In a toy rowing robot this piece serves as an oar blade and as a shoulder plate, and in another model four of them must lock into a wheel under 110 mm across with 36 teeth inside. Its pins lie on a 47 mm radius about the wheel's centre: at 0° and ±17° from the piece's middle either a hexagon, 4.55 mm over corners, that grips a round 4.5 mm hole by its corners, or a round 4.3 mm shank with a 5.1 mm barb that snaps through a 5.5 mm thickness, and a rod's hexagon end, 4.55 mm over corners, at 36° to either side with a corner turned 20.7° from the middle line toward that end, mirrored between the two ends. The rod must not turn in the piece. As a blade it hangs far outboard on a small solar drive, so every gram counts; it works in fresh water, and 600,000 are wanted yearly.

Four identical pieces must close a ring, so each covers 90° and overlaps the next by 10°. I build it from two layers, each 2.75 mm thick and shifted by 10°. At each joint one piece's upper layer lies on the next one's lower layer, and a 3.4 mm peg locks them. The ring is 102 mm across, and each piece carries nine of the 36 teeth.

The three middle holes are round, 4.5 mm, with a wider mouth where a barb opens. The end holes are hexagonal to key the rod. They are mirrored, so one moulding serves both sides of the boat.

Mass matters because the drive lifts the blades at every stroke. Pockets between the holes leave a 1.4 mm skin, which also shortens cooling. At 600,000 a year a single ABS tool, parted between the layers with no slides, pays well.

The part in build123d (millimetres):

```python
"""Arc segment. A quarter of a wheel with inner teeth. Its two layers overlap at the ends, so that four make a ring."""

import math
from build123d import *

DRAFT = 1.0
NIP = 0.05
RIB_GAP = 0.05
DOWEL_TIGHT = 0.012
HOLE = 4.5
LINK_T = 5.5
SKIN = 1.4
MID_T = LINK_T / 2
HEX_D = HOLE + NIP
BARB_D = 5.1
BARB_L = 1.2
PIVOT = (11.5, 40.0)
OUTPUT = (0.0, 12.6)
THROW = 6.6
CRANK_ANGLE = -68.0
ROCKER_L = 33.5
COUPLER_L = 16.0
ARC_R, ARC_BAND_R, ARC_INNER_R, ARC_HOLE_R = 51.0, 43.3, 39.5, 47.0
ARC_SPAN, ARC_LAP, ARC_HOLES, ARC_TOOTH_PITCH, LAP_PEG_D = 90.0, 10.0, (-36.0, -17.0, 0.0, 17.0, 36.0), 10.0, 3.4
BLADE_ANGLE = -48.0


def polar(r, angle, at=(0, 0)):
    return (at[0] + r * math.cos(math.radians(angle)), at[1] + r * math.sin(math.radians(angle)))


def bearing(a, b):
    return math.degrees(math.atan2(b[1] - a[1], b[0] - a[0]))


def apex(a, ra, b, rb, way):
    """The point that lies ra from a and rb from b, left (1) or right (-1) of the line from a to b."""
    d = math.dist(a, b)
    return polar(ra, bearing(a, b) + way * math.degrees(math.acos((ra**2 + d**2 - rb**2) / (2 * ra * d))), a)


CRANK_PIN = polar(THROW, CRANK_ANGLE, OUTPUT)
WRIST = apex(CRANK_PIN, COUPLER_L, PIVOT, ROCKER_L, -1)
COUPLER_ANGLE = bearing(CRANK_PIN, WRIST)
ROD_ANGLE = COUPLER_ANGLE + 90  # a corner of the rod's hexagon points this way in the boat
ARC_HEX_ANGLE = ROD_ANGLE - BLADE_ANGLE


def outline(points, radius=0):
    turn = sum(a[0] * b[1] - b[0] * a[1] for a, b in zip(points, [*points[1:], points[0]]))
    with BuildSketch() as s:
        Polygon(*(points if turn > 0 else points[::-1]), align=None)
        if radius:
            fillet(s.vertices(), radius)
    return s.sketch


def both_sides(points):
    """A symmetric outline's corners from those of its right half."""
    return [*points, *((-x, y) for x, y in points[::-1])]


def discs(d, *centres):
    with BuildSketch() as s:
        with Locations(*(centres or [(0, 0)])):
            Circle(d / 2)
    return s.sketch


def hexagon(d, at=(0, 0), angle=0):
    with BuildSketch() as s:
        with Locations(at):
            RegularPolygon(d / 2, 6, rotation=angle)
    return s.sketch


def hex_socket(d, at=(0, 0), angle=0):
    """Keys a hexagon by its flats, and grips its corners."""
    return hexagon(d + RIB_GAP, at, angle) & discs(d - NIP, at)


def sector(r0, r1, a0, a1, at=(0, 0)):
    with BuildSketch() as s:
        with BuildLine():
            for r in (r0, r1):
                ThreePointArc(*(polar(r, a, at) for a in (a0, (a0 + a1) / 2, a1)))
            for a in (a0, a1):
                Line(polar(r0, a, at), polar(r1, a, at))
        make_face()
    return s.sketch


def prism(sketch, z0, z1, lean=0, edge=0, on=Plane.XY):
    """A sketch extruded from z0 to z1; its sides lean in toward z1, where its edge is rounded."""
    way = Vector(0, 0, math.copysign(1, z1 - z0))
    solids = []
    for face in sketch.faces():
        with BuildPart() as p:
            extrude(Pos(0, 0, z0) * face, abs(z1 - z0), dir=way)
            if lean:
                draft([f for f in p.faces() if abs(f.normal_at().Z) < 0.5], Plane((0, 0, z0), z_dir=way), lean)
            if edge:
                fillet(p.edges().filter_by_position(Axis.Z, z1 - 0.001, z1 + 0.001), edge)
        solids += p.solids()
    return on.location * Part(solids)


def pad(*how, **more):
    add(prism(*how, **more))


def pocket(*how, **more):
    add(prism(*how, **more), mode=Mode.SUBTRACT)


def turned(profile):
    """A solid of revolution about z, from (radius, z) corners."""
    with BuildPart() as p:
        revolve(Plane.XZ * outline(profile), Axis.Z)
    return p.part


def lead_in(d, z, way, *centres, size=0.3):
    """Chamfers the mouths of holes that start at z and run the given way."""
    with Locations(*[(*c, z) for c in centres or [(0, 0)]]):
        add(turned([(0, 0), (d / 2 + size, 0), (d / 2 - size, 2 * way * size), (0, 2 * way * size)]), mode=Mode.SUBTRACT)


def arc_holes():
    return [polar(ARC_HOLE_R, 90 + a) for a in ARC_HOLES]


start, holes, clear = 90 - (ARC_SPAN + ARC_LAP) / 2, arc_holes(), 4.5
end = start + ARC_SPAN + ARC_LAP
with BuildPart() as arc:
    pad(sector(ARC_INNER_R, ARC_R, start, end - ARC_LAP), MID_T, LINK_T, DRAFT, 0.3)
    pad(sector(ARC_BAND_R, ARC_R, start + ARC_LAP, end), MID_T, 0, DRAFT)
    with PolarLocations(0, round(ARC_SPAN / ARC_TOOTH_PITCH), start + ARC_LAP + ARC_TOOTH_PITCH / 2 - 90, ARC_SPAN):
        pad(outline(both_sides([(1.3, ARC_INNER_R + 0.1), (2.1, ARC_BAND_R + 0.6)]), 0.4), MID_T, 0, DRAFT)
    pad(discs(LAP_PEG_D, polar(ARC_HOLE_R, start + ARC_LAP / 2)), MID_T, 0.3, edge=0.4)
    pocket(discs(LAP_PEG_D - DOWEL_TIGHT, polar(ARC_HOLE_R, end - ARC_LAP / 2)), 0, MID_T)
    pocket(discs(1.6, polar(ARC_BAND_R - 0.3, end - ARC_LAP / 2)), MID_T, 1.2)
    for a, b in zip(ARC_HOLES, ARC_HOLES[1:]):
        pocket(sector(ARC_BAND_R + 1.1, ARC_R - 1.1, 90 + a + clear, 90 + b - clear), LINK_T, SKIN, DRAFT)
    pocket(sector(ARC_BAND_R + 1.1, ARC_R - 1.1, start + 1.4, start + ARC_LAP - 0.5), LINK_T, MID_T + 1.2)
    pocket(discs(HOLE, *holes[1:4]), 0, LINK_T)
    pocket(discs(BARB_D + 0.1, *holes[1:4]), 0, BARB_L)
    for hole, way in ((holes[0], -1), (holes[4], 1)):
        pocket(hex_socket(HEX_D, hole, 90 + way * ARC_HEX_ANGLE), 0, LINK_T)
        pocket(discs(HOLE + 0.2, hole), LINK_T, LINK_T - BARB_L)
        lead_in(HOLE - 0.2, 0, 1, hole)

result = arc.part
```
